The back of a robot's joint motor needs a lid that encloses the encoder, keeps oil mist out and carries the flange of a fixed 24 mm cable tube, which has two M2.5 screws at (0, ±16.25) mm. From the joint's mounting seat, the 87.95 mm brake ends at −35 mm, the encoder needs 8 mm behind it, the motor's frame ends at −28 mm, and three M3 screws at 0° and ±120° on an 82 mm circle reach through 8 mm long pillars on the brake's back, and through the brake, into that frame; all of it must pass a 92 mm bore. Three connections come out at the back: a motor socket of 11.4 x 16.6 mm and a brake socket of 6.3 x 7.6 mm, both about 36 mm from the axis at −23° and −57°, and a rubber boot for a 14 mm hole at (24.1, 19.6); 1,200 lids are needed a year.

A shallow cup, turned from 6061 bar and then drilled and milled for its openings, does this job, with its seams sealed in silicone.

Its floor is 3 mm thick, from −43 to −46 mm, which leaves the encoder its 8 mm. The same 3 mm gives the tube's M2.5 threads more than six turns. The middle hole is 24.1 mm, so the cap centres the tube as well as holding it.

The skirt is 91.4 mm outside and 88 mm inside. It slides over the brake by 6.5 mm and stops 0.5 mm short of the frame, so the three screws clamp the floor and not the thin edge. The outside is 0.6 mm smaller than the 92 mm bore and doesn't bind when the motor is drawn out.

The two socket windows have 0.1 mm of play all round, so the posts fill them and leave little way in for dirt. The boot closes the third hole.

Left dry, the lid wouldn't keep oil mist out: the gaps round the two posts add up to 8 mm² of opening, and the skirt and the tube's flange would have no seal on their neighbours. So the fitter lays a 1 mm bead of neutral-cure silicone round both posts, clear of the sockets, puts a film of it under the tube's flange, and fills the 0.5 mm gap before the frame, wiped flush so that the motor still passes its bore. The silicone sets for a day before the motor goes in, and a lid that has been off is cleaned and sealed anew.

CAD program (FreeCAD, mm):

```python
"""Elbow rear cap."""

import math
import FreeCAD as App
import Part
from FreeCAD import Vector

PLAY = 0.05  # the tube's hole has twice this on its diameter, the sockets' windows twice this on each side
LEAD = 0.5  # lead-in chamfer
CLEARANCE = {2: 2.2, 2.5: 2.9, 3: 3.4, 4: 4.5, 5: 5.5, 6: 6.6, 8: 9}
END_TURNS, WEB, TROUGH = 3.5, 5, 3  # the stator's front end turns lie in a trough of the frame's web
CHAMBER, CAP_FLOOR, SKIRT = 8, 3, 2  # the encoder's room, the cap behind it, the wall round the brake before the cap's outside is drawn in by 0.3
TUBE_BRIM, TUBE_SCREW = 7, 2.5  # the cable tube's flange
BOOT_HOLE = 14  # over the encoder's plug
CAP_SCREWS = 3
CAP_SCREW = 3
BOARD_ANGLE, MOTOR_ANGLE, BRAKE_ANGLE = 60, -27, -57
BOARD_STAND = 1
BOARD_SOCKET = (10, 11.1)
PLUGS = {"Mini-Fit 2x2": (9.6, 9.6), "JST PH 2": (5.8, 4.5)}  # wide, thick
POST_WALL, POST_CORNER = 0.9, 1.5
LATCH_ROOM = 4.3  # beside a motor's socket: the pocket for its plug's latch

# The elbow's sizes, and the stations along its axis
flange, shaft, bore = 6, 30, 25
body, stator, stack, brake = 92, 76, 16, 14
iron = flange - WEB + TROUGH - 1 - END_TURNS
step = iron - stack - END_TURNS - 1
core = step - brake
rear = core - CHAMBER - CAP_FLOOR
brake_d = body - 2 * SKIRT
tube = bore - 1
tube_screws = [(0, way * (tube + TUBE_BRIM + 1.5) / 2) for way in (-1, 1)]  # beside the harness's way
cap_circle = (stator + brake_d) / 2
socket_r = stator / 2 - 2
board_r = shaft / 2 + 4

X, Z = Vector(1, 0, 0), Vector(0, 0, 1)


def polar(r, angle):
    return r * math.cos(math.radians(angle)), r * math.sin(math.radians(angle))


def circle_of(d, count, first):
    """Evenly spaced places on a circle, from the angle first."""
    return [polar(d / 2, first + 360 * i / count) for i in range(count)]


def chamfered(corners):
    """An outline in which each corner that has a third number is chamfered by it."""
    points = []
    for before, corner, after in zip(corners[-1:] + corners[:-1], corners, corners[1:] + corners[:1]):
        if len(corner) == 2:
            points.append(corner)
            continue
        for toward in (before, after):
            share = corner[2] / math.dist(corner[:2], toward[:2])
            points.append((corner[0] + (toward[0] - corner[0]) * share, corner[1] + (toward[1] - corner[1]) * share))
    return points


def section(corners):
    """A closed outline of straight edges: (radius, z) for a piece that is turned about Z."""
    points = [Vector(r, 0, z) for r, z in chamfered(corners)]
    return Part.Face(Part.makePolygon(points + points[:1]))


def flipped_place(angle, r, z):
    """At that angle and radius about Z, looking back."""
    return App.Placement(Vector(), App.Rotation(Z, angle)) * App.Placement(Vector(r, 0, z), App.Rotation(X, 180))


def socket_place(angle):
    """The mouth of the motor's or the brake's socket, flush with the rear cap."""
    return flipped_place(angle, socket_r, rear)


def boot_place():
    """On the rear cap, over the encoder's socket."""
    socket = flipped_place(BOARD_ANGLE, board_r, core - BOARD_STAND).multVec(Vector(*BOARD_SOCKET, 0))
    return socket.x, socket.y


def latch_room(plug):
    return LATCH_ROOM + POST_WALL if "Fit" in plug else 0


def post_window(plug, play):
    """Round a socket and, toward -Y, the pocket for its plug's latch."""
    wide, thick = PLUGS[plug]
    across = thick + 2 * (POST_WALL + play)
    along = wide + latch_room(plug) + 2 * (POST_WALL + play)
    window = Part.makeBox(across, along, CAP_FLOOR, Vector(-across / 2, -(along + latch_room(plug)) / 2, -CAP_FLOOR))
    upright = [e for e in window.Edges if e.BoundBox.ZLength > CAP_FLOOR / 2]
    return window.makeFillet(POST_CORNER, upright)


def drill(d, depth, at):
    return [Part.makeCylinder(d / 2, depth, Vector(x, y, rear)) for x, y in at]


def make_rear_cap():
    """It shuts the encoder in; the sockets' posts fill their windows, and the fitter seals the seams with silicone."""
    hole, outside, lip = (tube + 2 * PLAY) / 2, body / 2 - 0.3, core + brake / 2 - 0.5
    cap = section([
        (hole, rear, 0.3), (outside, rear, 1), (outside, lip, 0.3),
        (brake_d / 2, lip, LEAD), (brake_d / 2, rear + CAP_FLOOR), (hole, rear + CAP_FLOOR),
    ]).revolve(Vector(), Z, 360)

    tools = []
    for plug, angle in (("Mini-Fit 2x2", MOTOR_ANGLE), ("JST PH 2", BRAKE_ANGLE)):
        tools.append(post_window(plug, 2 * PLAY).transformed(socket_place(angle).toMatrix()))
    tools += drill(CLEARANCE[CAP_SCREW], CAP_FLOOR, circle_of(cap_circle, CAP_SCREWS, 0))
    tools += drill(BOOT_HOLE, CAP_FLOOR, [boot_place()])
    tools += drill(TUBE_SCREW, CAP_FLOOR + 1, tube_screws)
    return cap.cut(tools)


result = make_rear_cap()
Part.show(result)
```
